A cable conduit leaves the front of a robot's column and needs a firm hold just outside the wall. Design the piece that carries its holder.

Datum is the column's axis, x forward, y left. The holder's foot is 80 × 30 mm, long side along x, centred at x 149, y 0, with two M6 screws 66 mm apart. It should sit within 10 mm above the only fixing points: two small faced pads inside the column with M6 threads, at x 109, y 42 and x 95, y 58. Between pads and holder is the column's wall, from 123 to 136 mm radius, with a window from y −48 to y 94 that is open down to the level of the pads. Inside the wall an upright of the column, rough as cast, stands from y −27 to y 27 and reaches forward to x 108.

The conduit tugs with up to 100 N in any direction each time the arm moves. Its middle lies 24 mm above the underside of the holder's foot. Spatter and dust reach the place. One per robot, 600 robots a year.

A flat plate can reach from the pads through the window to the holder, so no bend is needed. I laser cut it from 6.35 mm S235 and powder coat it against rust.

The thickness comes from the holder's screws: M6 threads cut straight into the plate get a full diameter of engagement, and no nuts are needed below. The two column screws pass through clearance holes in a tail that runs back and to the left.

The front is 81 × 30 mm and supports the whole foot. Between front and tail the outline narrows to a neck about 15.7 mm wide. A pull of 100 N up or down, 41 mm from the neck, gives 4.1 N·m and about 39 MPa there. The worst pull slants: the conduit's middle is 27 mm above the middle of the plate's thickness and 20 mm to one side of the neck's middle, so at one corner of the neck 100 N gives 39 MPa up or down, 34 MPa lengthwise through the neck and 16 MPa across it. A pull that slants between all three gives the root of the sum of their squares, about 54 MPa, still low enough for a load that repeats with every move. All corners are rounded.

The rear edge of the front lies at x 109, flush with the foot. A front that stood out 1 mm behind the foot, as it does ahead of it, would reach x 108 and touch the upright, with no gap for paint or for the spread of the casting. The hollow beside the neck keeps in line with this edge, which costs the neck about 1 mm of width. An upright that is cast more than 0.5 mm proud must be ground back there, as the foot needs the same gap.

The part in FreeCAD (millimetres):

```python
"""Column plate. The origin is under the middle of the holder's foot, level with the pads: x 149, y 0 from the column's axis."""

import math
import FreeCAD as App
import Part
from FreeCAD import Vector

CLEAR = {3: 3.4, 4: 4.5, 5: 5.5, 6: 6.6, 8: 9, 10: 11}
HOLDER_PLATE = 6.35
HOLDER_SPAN = 66
COLUMN_PLATE = [(-35, -10, 5), (36, -10, 5), (36, 10, 5), (-12, 25, -10), (-40, 42, 10), (-54, 58, 10), (-51, 24, -11)]  # its rear edge is flush with the holder's foot, 1 mm off the upright
COLUMN_PLATE_SCREWS = [(-40, 42), (-54, 58)]
COLUMN_HOLDER_SCREWS = [(s * HOLDER_SPAN / 2, 0) for s in (-1, 1)]


def rod(d, z0, z1, x, y):
    return Part.makeCylinder(d / 2, z1 - z0, Vector(x, y, z0))


def outward(turn):
    return Vector(math.sin(turn), -math.cos(turn), 0)


def outline(circles):
    """The face in the XY plane inside a taut line round the circles."""
    rings, lines = [(Vector(x, y, 0), r) for x, y, r in circles], []
    for (a, ra), (b, rb) in zip(rings, rings[1:] + rings[:1]):
        turn = math.atan2((b - a).y, (b - a).x) - math.asin((rb - ra) / (b - a).Length)
        out = outward(turn)
        lines.append((a + out * ra, b + out * rb, turn))
    edges = []
    for (start, end, turn), (after, _, next_turn), (centre, r) in zip(lines, lines[1:] + lines[:1], rings[1:] + rings[:1]):
        # convex corners turn left, hollow ones (negative radius) turn right
        sweep = (next_turn - turn) % math.copysign(2 * math.pi, r)
        middle = centre + outward(turn + sweep / 2) * r
        edges.append(Part.LineSegment(start, end).toShape())
        edges.append(Part.Arc(end, middle, after).toShape())
    return Part.Face(Part.Wire(edges))


def tapped(m, spots):
    """The threads that the screws go into, through the plate."""
    return [rod(m, -0.01, HOLDER_PLATE + 0.01, x, y) for x, y in spots]


def cleared(m, spots):
    """The holes that the screws pass."""
    return [rod(CLEAR[m], -0.01, HOLDER_PLATE + 0.01, x, y) for x, y in spots]


holes = cleared(6, COLUMN_PLATE_SCREWS) + tapped(6, COLUMN_HOLDER_SCREWS)

piece = outline(COLUMN_PLATE).extrude(Vector(0, 0, HOLDER_PLATE))
result = piece.cut(holes)
Part.show(result)
```
